An add-on cylinder for a swivel unit holds two pistons that push the racks to mid-swing. Its joint face meets a 26 × 40 mm housing end with two bores 22 mm apart. From its centre, seen from outside, M3 threads lie at (±10, ±17), (10, 5) and (-10, -5) mm. Each piston is 13.95 mm across and rests with its rear 23 mm behind the joint, then moves 10.5 mm toward it; its seal sits 4 mm from the rear, and an M3 adjuster leaves on its axis. A bronze guide, 14.95 mm across, fills 0.38 to 4.38 mm behind the joint and ends in a 45 degree cone to 14.5 mm. Gaskets 0.5 mm thick and 18 mm across, each with a lobe for an air line, at (9.6, 12.3) and (-9.6, -12.3) mm from the joint's centre, seal the joint. One M5 port feeds both pistons at up to 8 bar; running free they must stay below about 0.45 m/s, and the space before them must breathe. Make 600 a year.

The body is milled and bored from 6061-T6 flat bar; hard anodising gives the piston seals a hard bore. It is 27.5 mm long, which leaves a 4.5 mm end wall for the adjusters' M3 threads.

The screws clamp a foot 8 mm thick. Four corner scallops and two flutes make room for their heads. The thinnest outer wall of a bore is 1.1 mm, so 8 bar causes only 0.8 × 7 / 1.1 = 5 MPa.

Gasket recesses 0.38 mm deep set a 24 % squeeze. At 21 mm across they break out of the narrow sides, which I accept.

Behind each guide the bore is relieved to 14.5 mm, with a 1.2 mm vent. A 30 degree ramp then leads the piston's seal into the 14 mm bore.

A 2 mm link drilling in the end wall joins the port to both bores through 0.3 mm orifices. These are drilled from the closed end, since so fine a drill cannot reach the floor of a deep bore. Balls close the seats.

The speed limit sets the orifices' size. At 8 bar a 0.4 mm orifice would pass about 180 cm³/s of free air, and some 10 N of seal drag keeps only 1.65 bar absolute behind a free piston of 1.54 cm², so it would run at 180 / (1.54 × 1.65) = 71 cm/s, or 0.7 m/s against 0.45. Through 0.3 mm it runs at 0.7 × (0.3 / 0.4)² = 0.4 m/s.

CAD program (OpenSCAD, mm):

```openscad
// Middle cylinder.

$fn = 96;
EPS = 0.01;

BORE = 14;
BORE_Z = 11;                    // each bore from the centre line
LEAD_IN = 0.3;
THICK = 26;
WIDE = 40;
CORNER = 2;
FACE = THICK / 2;
AXIS_Z = WIDE / 2;
MAIN_Y = 9.6;
MAIN_Z = 12.3;
RECESS_DEPTH = 0.38;
RECESS_LOBE = 6;
SCREW_Y = 10;                   // each head bears on its whole rim, just inside the chamfer
SCREW_Z = 6;
END_SCREWS = [[-SCREW_Y, SCREW_Z], [SCREW_Y, SCREW_Z], [SCREW_Y, -SCREW_Z]];
SCALLOP_R = 7.5;
CROSS_D = 2.45;
CYLINDER_L = 27.5;
CYLINDER_FOOT = 8;
FLUTE_R = 6;                    // room for a screw in front
FLUTE_Z = -5.5;
CYLINDER_DEPTH = 23;
CYLINDER_RECESS_D = 21;         // opens as a slit in the narrow sides
PORT_C_X = 24;
PORT_C_Z = 3.8;
LINK_Y = -3.4;
LINK_D = 2;
LINK_FEED_D = 1.5;
ORIFICE_Z = 7;                  // the orifices hold a free piston to 0.4 m/s
ORIFICE_D = 0.3;
ORIFICE_L = 0.8;
LINK_X = CYLINDER_DEPTH + ORIFICE_L + LINK_D / 2;
BALL_SEAT_DEPTH = 3;            // each orifice is drilled from the closed end, through a seat that a ball then closes
RELIEF_D = 14.5;                // the piston's seal passes the vent untouched, then meets a ramp
RELIEF_L = 1.5;
RAMP_ANGLE = 30;
VENT_X = 5.15;
VENT_D = 1.2;
STEM_GUIDE_SEAT = 15;
STEM_GUIDE_L = 4;
M5_PITCH = 0.8;
POINT_ANGLE = 118;

// Rotations that point a hole along an axis.
PX = [0, 90, 0];
MX = [0, -90, 0];
PY = [-90, 0, 0];
MY = [90, 0, 0];
PZ = [0, 0, 0];
SIDES = [-1, 1];

CYLINDER_SCREWS = [for (side = [1, -1], s = END_SCREWS) [side * s[0], side * (BORE_Z + s[1])]];
MAINS = [[-MAIN_Y, -MAIN_Z], [MAIN_Y, MAIN_Z]];     // mouths of the housing's air lines, as y and z

GUIDE_END = RECESS_DEPTH + STEM_GUIDE_L;
GUIDE_CONE = (STEM_GUIDE_SEAT - RELIEF_D) / 2;      // the stem guide seats on it, and no square step meets the piston's seal
RELIEF_END = GUIDE_END + RELIEF_L;

// A hole from its mouth along a direction. The depth is to the end of the full diameter.
module drill(at, along, d, depth, flat = false) {
    point = flat ? 0 : d / 2 / tan(POINT_ANGLE / 2);
    translate(at) rotate(along) rotate_extrude()
        polygon([[0, -EPS], [d / 2, -EPS], [d / 2, depth], [0, depth + point]]);
}

module tapped(at, along, thread, thread_depth, depth, pitch) {
    drill(at, along, thread - pitch, depth);
    drill(at, along, thread, thread_depth, flat = true);
}

// Extrudes an outline in y and z along x.
module along_x(length) {
    rotate([90, 0, 90]) linear_extrude(length) children();
}

// The outline of housing and middle cylinder, as y and z.
module section(high) {
    hull() {
        square([THICK - 2 * CORNER, high], center = true);
        square([THICK, high - 2 * CORNER], center = true);
    }
}

// A gasket's recess round each bore and the mouth of its air line.
module recesses(d, lines) {
    for (line = lines) {
        drill([0, sign(line[1]) * BORE_Z, 0][0] == 0 ? [0, 0, sign(line[1]) * BORE_Z] : [0, 0, 0],
              PX, d, RECESS_DEPTH, flat = true);
        drill([0, line[0], line[1]], PX, RECESS_LOBE, RECESS_DEPTH, flat = true);
    }
}

module scallops() {
    for (y = [-FACE, FACE], z = [-AXIS_Z, AXIS_Z])
        translate([y, z]) circle(SCALLOP_R);
    for (side = SIDES)
        translate([side * FACE, -side * FLUTE_Z]) circle(FLUTE_R);
}

// The turned bore, with the chamfer at its mouth.
module bore() {
    rotate(PX) rotate_extrude() polygon([
        [0, RECESS_DEPTH - EPS],
        [STEM_GUIDE_SEAT / 2 + LEAD_IN, RECESS_DEPTH - EPS],
        [STEM_GUIDE_SEAT / 2 + LEAD_IN, RECESS_DEPTH],
        [STEM_GUIDE_SEAT / 2, RECESS_DEPTH + LEAD_IN],
        [STEM_GUIDE_SEAT / 2, GUIDE_END - GUIDE_CONE],
        [RELIEF_D / 2, GUIDE_END],
        [RELIEF_D / 2, RELIEF_END],
        [BORE / 2, RELIEF_END + (RELIEF_D - BORE) / 2 / tan(RAMP_ANGLE)],
        [BORE / 2, CYLINDER_DEPTH],
        [0, CYLINDER_DEPTH]
    ]);
}

module cylinder_holes() {
    for (s = CYLINDER_SCREWS)
        drill([0, s[0], s[1]], PX, 3.4, CYLINDER_FOOT + EPS, flat = true);
    for (z = [BORE_Z, -BORE_Z])
        drill([CYLINDER_L, 0, z], MX, 3, CYLINDER_L - CYLINDER_DEPTH + EPS, flat = true);
}

module cylinder_ball_seats() {
    drill([LINK_X, LINK_Y, -AXIS_Z], PZ, CROSS_D, BALL_SEAT_DEPTH);
    for (side = SIDES)
        drill([CYLINDER_L, LINK_Y, side * ORIFICE_Z], MX, CROSS_D, BALL_SEAT_DEPTH);
}

module cylinder_air() {
    cylinder_ball_seats();
    tapped([PORT_C_X, -FACE, PORT_C_Z], PY, 5, 5.5, 7, M5_PITCH);
    drill([PORT_C_X, -FACE + 7, PORT_C_Z], PY, LINK_FEED_D, 2.2);
    drill([LINK_X, LINK_Y, BALL_SEAT_DEPTH - AXIS_Z], PZ, LINK_D, AXIS_Z + ORIFICE_Z - BALL_SEAT_DEPTH - 0.5);
    for (side = SIDES)
        drill([CYLINDER_L - BALL_SEAT_DEPTH, LINK_Y, side * ORIFICE_Z], MX, ORIFICE_D,
              CYLINDER_L - BALL_SEAT_DEPTH - CYLINDER_DEPTH + 0.2);
    for (z = [BORE_Z, -BORE_Z])     // in front of each stop piston
        drill([VENT_X, FACE, z], MY, VENT_D, FACE - BORE / 2 + 0.5);
}

difference() {
    along_x(CYLINDER_L) section(WIDE);
    translate([CYLINDER_FOOT, 0, 0]) along_x(CYLINDER_L) scallops();
    recesses(CYLINDER_RECESS_D, MAINS);
    for (z = [BORE_Z, -BORE_Z])
        translate([0, 0, z]) bore();
    cylinder_holes();
    cylinder_air();
}
```
